Inside an oil-filled tap selector, three contact arms, one for each phase, must be joined electrically into a star point that turns with them. Datum: the top face of the uppermost arm; depths count downward.

- Three brass arms, each 19 mm thick with an 8.1 mm hole, all in line. Their middles lie at 9.5, 116.5 and 223.5 mm.
- Three copper straps from the switching resistors, 2.7 mm thick with 8.0 mm holes, lie on the same line. Their upper faces are at 95, 202 and 309 mm.
- The compartment's floor is at 323 mm and must not be touched.
- 115.5 A continuous from each phase; 1.7 kA for 2 s in a fault.
- Oil at 85 °C; thrown round in 45° steps, so no joint may loosen.
- 60 a year.

All six holes lie on one line, so a single straight rod can join everything. I use copper rod of 7.94 mm, a stock inch size. It leaves 0.16 mm in the arms and 0.06 mm in the straps, narrow enough to braze, and a brazed joint cannot loosen under the throws.

Between two arms the rod carries one phase's current: 115.5 A in 49.5 mm² is 2.3 A/mm². In a fault, 1.7 kA for 2 s warms it by about 15 K, too little to trouble the braze.

The length is 315 mm. From the top arm's upper face it reaches 3 mm past the lowest strap, which gives the braze a fillet, and ends 8 mm above the floor.

It needs no holes, steps or threads, so it is only sawn to length.

CAD program (build123d, mm):

```python
"""Star bar. Joins the three main arms: the star point of the high-voltage winding."""

from build123d import *

T19 = 19.05
LEVELS = (-219, -326, -433)
ARM_OFFSET = 12.5
RESISTOR_L = 45
RESISTOR_NECK = 6
STAR_D = 7.938
d = STAR_D
t = LEVELS[0] - LEVELS[-1] + 2 * ARM_OFFSET + T19 + RESISTOR_L + 2 * RESISTOR_NECK
bore = 0
holes = ()

with BuildPart() as part:
    with BuildSketch():
        Circle(d / 2)
        if bore:
            Circle(bore / 2, mode=Mode.SUBTRACT)
        for size, places in holes:
            with Locations(*places):
                Circle(size / 2, mode=Mode.SUBTRACT)
    extrude(amount=t)

result = part.part
```
